An excavator's rake grab has seven tines hanging under one deck, which joins them to a narrow frame. Design the deck. Measure y rearward and z up from the jaw's pivot.

- Tines are 25 mm thick at 225 mm pitch, the middle one on the centreline. Their top edges start at y = 208, z = 42 (the middle one's only at y = 650; on the outer four, a 15 mm nose plate forms the part ahead of y = 445), and end at y = 892, z = −62.
- The frame's two side plates are 400 mm apart over their outsides. They and the linkage between them reach down through the deck as far back as y = 650; behind that the side plates stand on it.
- On each side, a 15 mm gusset stands across the deck at y = 214 to 229, 254 mm high at the side plate and running out to the end tine. A 10 mm back plate, 228 mm deep between the tines, is welded to the tines' backs and, at y = 892 to 902, to the deck's underside.
- A cylinder is drawn out rearward. Behind y = 735, keep everything above z = 30 free.
- The shut jaw's tips rise to z = −80 at y = 861.
- Any tine may bring in 80 kN, pushed rearward at z = −835.
- Wet soil, blows; welded construction all round.
- 150 a year.

The deck has to start high, at z = 42, and end low. Left flat, its top would lie at z = 54 and block the cylinder's way out by 24 mm. I fold it down 26° and back again, so that the rear part lies with its underside at −62. That still clears the jaw's tips by 18 mm.

One sheet of 12 mm S355, laser cut and folded twice, does this without a seam across the tines, and it welds readily. The inside bend radius is 36 mm.

The sheet can't carry the tines' load to the frame by itself. 80 kN on an end tine, 877 mm below the deck's front part, makes 70 kN m, and would twist a plain plate 742 mm wide to 3 × 70 kN m / (742 × 12²), about 2,000 MPa. The gusset and the back plate, 676 mm apart, have to take it as a pair of forces of 104 kN, with the deck as their flange. So no tine may be loaded before both are welded in.

It is 1,410 mm wide, which leaves 17.5 mm outside the end tines for their beads. A 402 mm slot runs from the front edge to 100 mm down the slope, for the frame and linkage. A 400 mm slot would have no play round the frame, which is welded and may come out a little over its 400 mm. The beads bridge the 1 mm on each side. The full width starts at y = 202, just ahead of the tines. Beside the side plates, tongues run on to y = 45 and taper from 70 to 20 mm, so that the weld there doesn't end at a square step.

CAD program (build123d, mm):

```python
"""Deck, drawn in side view from the jaw's pivot: X is the brief's y (rearward), Y is its z (up), and Z runs across from the centreline."""

import math
from build123d import *

RAKE_W = 1410
DECK_T, DECK_R, DECK_FRONT, DECK_REAR = 12, 36, 202, 920
DECK_LOW, DECK_HIGH = -62, 42  # its underside
DECK_FOLDS = [(45, DECK_HIGH), (560, DECK_HIGH), (773, DECK_LOW), (DECK_REAR, DECK_LOW)]
DECK_NOTCH = 100  # cut away under the cylinder to so far down its slope
TONGUE_TIP, TONGUE_ROOT = 20, 70  # widths of the deck's tongues beside the frame's side plates
SLOT_W = 402  # 1 of play on each side of the frame
DECK_TOP = DECK_HIGH + DECK_T


def polar(centre, length, degrees):
    return (centre[0] + length * math.cos(math.radians(degrees)), centre[1] + length * math.sin(math.radians(degrees)))


def tangent(a, b):
    """The straight from one corner or round to the next: its two ends and its heading."""
    ra, rb = (s[2] if len(s) > 2 else 0 for s in (a, b))
    heading = math.degrees(math.atan2(b[1] - a[1], b[0] - a[0]) - math.asin((rb - ra) / math.dist(a[:2], b[:2])))
    return polar(a, ra, heading - 90), polar(b, rb, heading - 90), heading


def outline(stations):
    """A face whose edge runs anticlockwise through corners and round rounds, with straights between them."""
    straights = [tangent(a, b) for a, b in zip(stations, stations[1:] + stations[:1])]
    with BuildSketch() as sketch:
        with BuildLine():
            for station, before, after in zip(stations, straights[-1:] + straights, straights):
                if len(station) > 2:
                    way = math.copysign(1, station[2])
                    sweep = way * (way * (after[2] - before[2]) % 360)
                    ThreePointArc(before[1], polar(station, station[2], before[2] + sweep / 2 - 90), after[0])
                Line(after[0], after[1])
        make_face()
    return sketch.sketch


def folds(corners, thickness, radius):
    """Both faces of a folded plate as stations. The corners lie on the first; the metal is on their left."""
    headings = [tangent(a, b)[2] for a, b in zip(corners, corners[1:])]
    near, far = [corners[0]], [polar(corners[0], thickness, headings[0] + 90)]
    for corner, before, after in zip(corners[1:], headings, headings[1:]):
        turn = (after - before + 180) % 360 - 180
        r = radius + thickness if turn > 0 else -radius
        centre = polar(corner, r / math.cos(math.radians(turn / 2)), before + turn / 2 + 90)
        near.append((*centre, r))
        far.append((*centre, thickness - r))
    return near + [corners[-1]], [polar(corners[-1], thickness, headings[-1] + 90)] + far[::-1]


def folded(corners, thickness, radius):
    near, far = folds(corners, thickness, radius)
    return outline(near + far)


DECK_SLOPE = tangent(*DECK_FOLDS[1:3])[2]

with BuildPart() as deck:
    extrude(folded(DECK_FOLDS, DECK_T, DECK_R), RAKE_W / 2, both=True)
    front, half = DECK_FOLDS[0][0], SLOT_W / 2
    with BuildSketch(Plane.XZ.offset(-DECK_TOP)):
        wing = [(front, half + TONGUE_TIP), (DECK_FRONT, half + TONGUE_ROOT), (DECK_FRONT, RAKE_W / 2), (front, RAKE_W / 2)]
        Polygon(*wing, align=None)
        mirror(about=Plane.XZ)
        Rectangle(2 * DECK_FOLDS[1][0], SLOT_W)
    extrude(amount=2 * DECK_T, mode=Mode.SUBTRACT)
    with Locations(Pos(*DECK_FOLDS[1]) * Rot(0, 0, DECK_SLOPE)):
        Box(2 * DECK_NOTCH, 6 * DECK_T, SLOT_W, mode=Mode.SUBTRACT)

result = deck.part
```
